Please design the cam for our hatch latches. It sits on the lower end of a quarter-turn spindle, on a 6 mm square with an M4 thread in its end, and swings under the edge of the hatch opening to hold the hatch down. That edge is a straight line 16 to 18 mm from the spindle axis, but at four latches in five it runs into a corner of radius 28 mm, which begins 11 mm beside the axis on the side to which the cam opens. Turned 90 degrees, the cam must lie wholly inside the opening.

Closing has to pull the hatch down 2.5 mm against its gasket, with 40 N on each latch at the end. Some latches close clockwise and others anticlockwise, and we want one cam for all. The quarter turn that it sweeps is free to a radius of 28 mm; on the other side a rib starts 12 mm from the axis. It gets wet and is worked by hand with a key. We need 300 a year.

The cam has to reach past an edge 16 to 18 mm away, yet clear it when open. An 18 mm wide slot shape does both: its tip reaches 27 mm, about 10 under the edge, and its half width of 9 stays inside. Its round tip then clears the corner by 5.

It is laser-cut from 4 mm stainless 316, which stands the wet without a coating. The square hole is 6.2 mm for the 6 mm spindle. With 40 N at the very tip, the section beside the hole sees 40 x 24 / 31.5 = 30 MPa, far below yield.

A flat cam would butt against the edge while the hatch still stands 2.5 mm high. So the tip is ground to 25 degree ramps that leave 0.8 mm at the rim. They start 3.2 mm below the top face, and slip under with 0.7 to spare. There is a ramp on each side of the tip, so the same cam closes in either direction.

CAD program (CadQuery, mm):

```python
"""Latch cam."""

import math
import cadquery as cq

CAM_REACH = 27
CAM_WIDE = 18
CAM_THICK = 4
CAM_SQUARE = 6
CAM_EDGE, CAM_RAMP, CAM_MEETS = 0.8, 25, 60  # the ramps that draw the hatch down, and where on its round tip the cam meets the coaming
SIDES = (-1, 1)  # the two sides of the tip


def cam_ramps():
    """On each side of the cam's tip a place on its edge, with x pointing outward."""
    return [
        cq.Location((CAM_REACH - CAM_WIDE / 2, 0, 0), (0, 0, 1), s * CAM_MEETS)
        * cq.Location((CAM_WIDE / 2, 0, 0))
        for s in SIDES
    ]


cam = (
    cq.Workplane("XY")
    .center((CAM_REACH - CAM_WIDE / 2) / 2, 0)
    .slot2D(CAM_REACH + CAM_WIDE / 2, CAM_WIDE)
    .extrude(CAM_THICK)
)
square = (
    cq.Workplane("XY")
    .rect(CAM_SQUARE + 0.2, CAM_SQUARE + 0.2)
    .extrude(CAM_THICK)
    .edges("|Z")
    .fillet(0.4)
)
cam = cam.cut(square)

run = (CAM_THICK - CAM_EDGE) / math.tan(math.radians(CAM_RAMP))
ramp = (
    cq.Workplane("XZ")
    .polyline([(0, CAM_EDGE), (0, CAM_THICK), (-run, CAM_THICK)])
    .close()
    .extrude(CAM_WIDE, both=True)
)
for at in cam_ramps():
    cam = cam.cut(cq.Workplane(obj=ramp.val().moved(at)))

result = cam
```
